- One of two identical side members of an underwater hull crawler, fitted turned end for end; 40 a year. Sea water.
- Datum: x from mid-length, z from track floor, mm.
- M8 clearance pairs, 30 apart: beams (±96,324.1), (±456,324.1), (±132,107.9) and, rising 22° outward, (±510,98.9). 20 apart: (±572,312).
- M8 singles: rail (±590,302); roller brackets (±126/±378,170.4/280.4), (±180,113.7/198.7); belt tensioner (405,192/218), pushed with 1400 N.
- Thrusters: M5 on 24 squares, (0/±264,294).
- Drive (−575,205): nose 64; four M6, 110 circle, 30° off a line rising 22° outward.
- Idler pivot (585,263): 25 pin, six M5 threads on 36. A 26 neck slides x 570–595 at z 205.
- M6 threads: guard (±35,62), (±262,62), (±462,92), (±332,295), (±102,298); anode (±35,92), whose screws must meet bare metal.
- M5 clip threads: (410,109/169), (345,109).
- Each top-beam end lifts 875 N.

Nearly every neighbour bolts to this one plane, so a flat plate does the job without welding. I use 9.53 mm 6061-T6: it is stiff for its weight, and an M6 thread tapped right through gets 9.5 mm of engagement.

The outline and the beams' holes are the same at both ends, so one part, turned end for end, serves both sides. Its lower ends slope 22°, parallel to the sloping beams and 16 mm beyond their screws' centres. The bottom edge stays 36 mm above the floor.

The laser cuts the outline, the 64.3 mm drive opening and a slot of 51 × 30 mm, in which the neck has its 25 mm of travel to within 0.3 mm, and 2 mm above and below for its arc about the pivot. Three windows between the hole groups save about 1.2 kg; their 25 mm corners avoid sharp notches. The screw holes are drilled and tapped afterwards for position.

Cut edges get a 0.4 mm chamfer, because hard anodising chips on a sharp edge. The threads are plugged against it, since the anode protects the plate only through its screws.

CAD program (FreeCAD, mm):

```python
"""Side plate, drawn flat: y here is the brief's z, and z here is the thickness, from the inner face outward."""

import math
import FreeCAD as App
import Part
from FreeCAD import Vector

EDGE_BREAK = 0.4  # the chamfer on the plate's laser-cut edges
WHEEL_X = 575
WHEEL_Z = 205
BELT_T = 8
RIB_H = 5
IDLER_D = 25
SWING_DROP = 58
PIVOT_CIRCLE = 36
PIVOT_SCREWS = 6
TENSION_TRAVEL, TENSION_BACK = 20, 5  # outward it takes up 38 of belt: 14 that the end road rollers let go, and 24 of stretch; inward it allows for a short belt
TENSION_NECK = 26
NECK_PLAY = 2
TENSION_LUG_X = 405
TENSION_LUG_PITCH = 26
ROLLER_D = 80
ROAD_X, ROAD_Z = (-378, -126, 126, 378), ROLLER_D / 2 + BELT_T + RIB_H
RETURN_X, RETURN_Z = (-180, 180), 350
ROAD_TRAVEL, RETURN_TRAVEL = 20, 15
ROAD_REACH = 81
RETURN_REACH = 120
BRIDGE_T = 6.35
BUSH_FLANGE_T = 1
ROAD_GUIDE_L = 150
RETURN_GUIDE_L = 120
GUIDE_SEAT_DEPTH = 1
BLOCK_ARM = 16
BLOCK_GAP = 2


class Station:
    """sense: the way along z in which its roller gives."""

    def __init__(self, z, sense, reach, travel, guide):
        self.z = z
        self.sense = sense
        self.reach = reach
        self.travel = travel
        self.guide = guide

    @property
    def seat(self):
        return self.reach + BRIDGE_T

    @property
    def block_start(self):
        return self.seat + self.travel + BLOCK_GAP

    @property
    def block_h(self):
        return self.guide - GUIDE_SEAT_DEPTH - BUSH_FLANGE_T - self.travel - BLOCK_GAP


ROAD, RETURN = Station(ROAD_Z, 1, ROAD_REACH, ROAD_TRAVEL, ROAD_GUIDE_L), Station(RETURN_Z, -1, RETURN_REACH, RETURN_TRAVEL, RETURN_GUIDE_L)
PLATE_T = 9.53
PLATE_TOP, PLATE_BOTTOM, EAR_FOOT, EAR, NOSE = 340, 36, 528, (553, 364), (668, 243)
SLOPE = 22  # of the plate's lower ends, the beam screws along them and the drive's screws
CHIN = 90  # from the wheel axis to that edge
JET_WINDOW, MIDDLE_WINDOW = (282, 206, 134, 112), (0, 200, 150, 130)  # x, z, length, height
BEAM_T = 15.875
BEAM_SCREW_PITCH = 30
DECK_Z = 332
BEAM_Z = DECK_Z - BEAM_T / 2
END_BEAM_X, TOP_BEAM_X, TOOL_BEAM_X, TOOL_Z = 456, 96, 132, 100
RAIL_X = 590
RAIL_Z = 302
GUARD_SCREW_Z = 62  # the lowest spacers cross the belt well above its lugs, with the road rollers on their stops
GUARD_SCREWS = [(e * x, z) for x, z in ((35, GUARD_SCREW_Z), (262, GUARD_SCREW_Z), (462, 92), (332, 295), (102, 298)) for e in (1, -1)]
THRUSTER_X = (-264, 0, 264)
FLOAT_BASE = 82
FLOAT_BEAM = -100
PAD_PITCH = 24
THRUSTER_Z = 294
CASE_CIRCLE = 110
CASE_MOUNTS = (30, 150, 210, 330)
NOSE_D = 64
ANCHOR_X = 572
ANCHOR_Z = 312
ANCHOR_PITCH = 20
ANODE_Z = 92
ANODE_PITCH = 70
LEAD_D = 7
TETHER_D = 10
HOSE_D = 14
CLIP_REACH = {LEAD_D: 12, TETHER_D: 18, HOSE_D: 16}  # from a clip's screw to its loop
PLATE_CLIPS = [(410, 153, 1), (410, 125, -1), (345, 125, -1)]
CLEAR = {3: 3.4, 4: 4.5, 5: 5.5, 6: 6.6, 8: 9, 10: 11, 16: 16.5}


def sin(degrees):
    return math.sin(math.radians(degrees))


def cos(degrees):
    return math.cos(math.radians(degrees))


def ring_of(diameter, angles):
    return [(diameter / 2 * cos(a), diameter / 2 * sin(a)) for a in angles]


def spread(count, first=0):
    return [first + 360 * k / count for k in range(count)]


def grid(width, height):
    return [(a * width / 2, b * height / 2) for a, b in ((1, 1), (-1, 1), (-1, -1), (1, -1))]


def outline(corners):
    """A face through corners (x, y, radius)."""
    points = [Vector(x, y, 0) for x, y, _ in corners]
    arcs = []
    for k, (_, _, radius) in enumerate(corners):
        corner = points[k]
        back = (points[k - 1] - corner).normalize()
        ahead = (points[(k + 1) % len(points)] - corner).normalize()
        half_angle = back.getAngle(ahead) / 2
        setback = radius / math.tan(half_angle)
        middle = (back + ahead).normalize() * (radius / math.sin(half_angle) - radius)
        arcs.append((corner + back * setback, corner + middle, corner + ahead * setback))
    edges = []
    for k, arc in enumerate(arcs):
        edges.append(Part.Arc(*arc).toShape())
        edges.append(Part.LineSegment(arc[2], arcs[(k + 1) % len(arcs)][0]).toShape())
    return Part.Face(Part.Wire(edges))


def slot(x, y, length, width):
    """A face with round ends, centred on x, y; length is overall."""
    r = width / 2
    a = length / 2 - r
    edges = [
        Part.LineSegment(Vector(x - a, y - r, 0), Vector(x + a, y - r, 0)).toShape(),
        Part.Arc(Vector(x + a, y - r, 0), Vector(x + a + r, y, 0), Vector(x + a, y + r, 0)).toShape(),
        Part.LineSegment(Vector(x + a, y + r, 0), Vector(x - a, y + r, 0)).toShape(),
        Part.Arc(Vector(x - a, y + r, 0), Vector(x - a - r, y, 0), Vector(x - a, y - r, 0)).toShape()]
    return Part.Face(Part.Wire(edges))


def on_slope(along, above):
    """x and z of a place given along the slope and above it, from the front wheel's centre."""
    return WHEEL_X + along * cos(SLOPE) - above * sin(SLOPE), WHEEL_Z + along * sin(SLOPE) + above * cos(SLOPE)


def block_screws(x, station):
    """One in each arm of a station's guide block."""
    return [(x, station.z + station.sense * (station.block_start + z)) for z in (BLOCK_ARM / 2, station.block_h - BLOCK_ARM / 2)]


def beam_ends(x, z):
    return [(e * x + k * BEAM_SCREW_PITCH / 2, z) for e in (1, -1) for k in (1, -1)]


END_BEAM_ENDS, TOP_BEAM_ENDS, TOOL_BEAM_ENDS = beam_ends(END_BEAM_X, BEAM_Z), beam_ends(TOP_BEAM_X, BEAM_Z), beam_ends(TOOL_BEAM_X, TOOL_Z + BEAM_T / 2)
FLOAT_BEAM_ENDS = [(e * x, z) for e in (1, -1) for x, z in (on_slope(FLOAT_BEAM + k * BEAM_SCREW_PITCH / 2, BEAM_T / 2 - FLOAT_BASE) for k in (1, -1))]
RAIL_ENDS = [(RAIL_X, RAIL_Z), (-RAIL_X, RAIL_Z)]
STATIONS = [(x, station) for station, xs in ((ROAD, ROAD_X), (RETURN, RETURN_X)) for x in xs]
BLOCK_SCREWS = [place for x, station in STATIONS for place in block_screws(x, station)]
PAD_SCREWS = [(x + dx, THRUSTER_Z + dz) for x in THRUSTER_X for dx, dz in grid(PAD_PITCH, PAD_PITCH)]
DRIVE_SCREWS = [(-x, z) for x, z in (on_slope(*p) for p in ring_of(CASE_CIRCLE, CASE_MOUNTS))]
PIVOT = (WHEEL_X + TENSION_TRAVEL / 2, WHEEL_Z + SWING_DROP)
PIVOT_PLACES = ring_of(PIVOT_CIRCLE, spread(PIVOT_SCREWS))
LUG_SCREWS = [(TENSION_LUG_X, WHEEL_Z + k * TENSION_LUG_PITCH / 2) for k in (1, -1)]
ANCHOR_SCREWS = [(e * ANCHOR_X + k * ANCHOR_PITCH / 2, ANCHOR_Z) for e in (-1, 1) for k in (1, -1)]
ANODE_SCREWS = [(k * ANODE_PITCH / 2, ANODE_Z) for k in (1, -1)]
# x, z, diameter; tapped holes have their thread's nominal diameter
PLATE_HOLES = [
    *((x, z, CLEAR[size]) for size, places in (
        (8, END_BEAM_ENDS + TOP_BEAM_ENDS + TOOL_BEAM_ENDS + FLOAT_BEAM_ENDS + RAIL_ENDS + BLOCK_SCREWS + LUG_SCREWS + ANCHOR_SCREWS), (6, DRIVE_SCREWS), (5, PAD_SCREWS)) for x, z in places),
    (*PIVOT, IDLER_D),
    *((x, z, 6) for x, z in GUARD_SCREWS + ANODE_SCREWS),
    *((PIVOT[0] + x, PIVOT[1] + z, 5) for x, z in PIVOT_PLACES),
    *((x, z + side * CLIP_REACH[HOSE_D], 5) for x, z, side in PLATE_CLIPS)]


def side_plate_blank():
    """As it stands on the right, with its drive at the rear; the left plate is the same, turned end for end."""
    x, z = on_slope(0, -CHIN)
    rise = sin(SLOPE) / cos(SLOPE)
    half = [(x - (z - PLATE_BOTTOM) / rise, PLATE_BOTTOM, 60), (NOSE[0], z + (NOSE[0] - x) * rise, 45), (*NOSE, 60), (*EAR, 10), (EAR_FOOT, PLATE_TOP, 10)]
    thickness = Vector(0, 0, PLATE_T)
    blank = outline(half + [(-c[0], *c[1:]) for c in reversed(half)]).extrude(thickness)
    openings = []
    for x, z, length, height in (JET_WINDOW, (-JET_WINDOW[0], *JET_WINDOW[1:]), MIDDLE_WINDOW):
        window = outline([(x + dx, z + dz, 25) for dx, dz in grid(length, height)])
        openings.append(window.extrude(thickness))
    openings.append(Part.makeCylinder(NOSE_D / 2 + 0.15, PLATE_T, Vector(-WHEEL_X, WHEEL_Z, 0)))
    neck = slot(WHEEL_X + (TENSION_TRAVEL - TENSION_BACK) / 2, WHEEL_Z, TENSION_NECK + TENSION_TRAVEL + TENSION_BACK, TENSION_NECK + 2 * NECK_PLAY)
    openings.append(neck.extrude(thickness))
    return blank.cut(openings)


def make_side_plate():
    plate = side_plate_blank()
    plate = plate.makeChamfer(EDGE_BREAK, [e for e in plate.Edges if e.BoundBox.ZLength < PLATE_T / 2])
    return plate.cut([Part.makeCylinder(d / 2, PLATE_T + 2, Vector(x, z, -1)) for x, z, d in PLATE_HOLES])


result = make_side_plate()
Part.show(result)
```
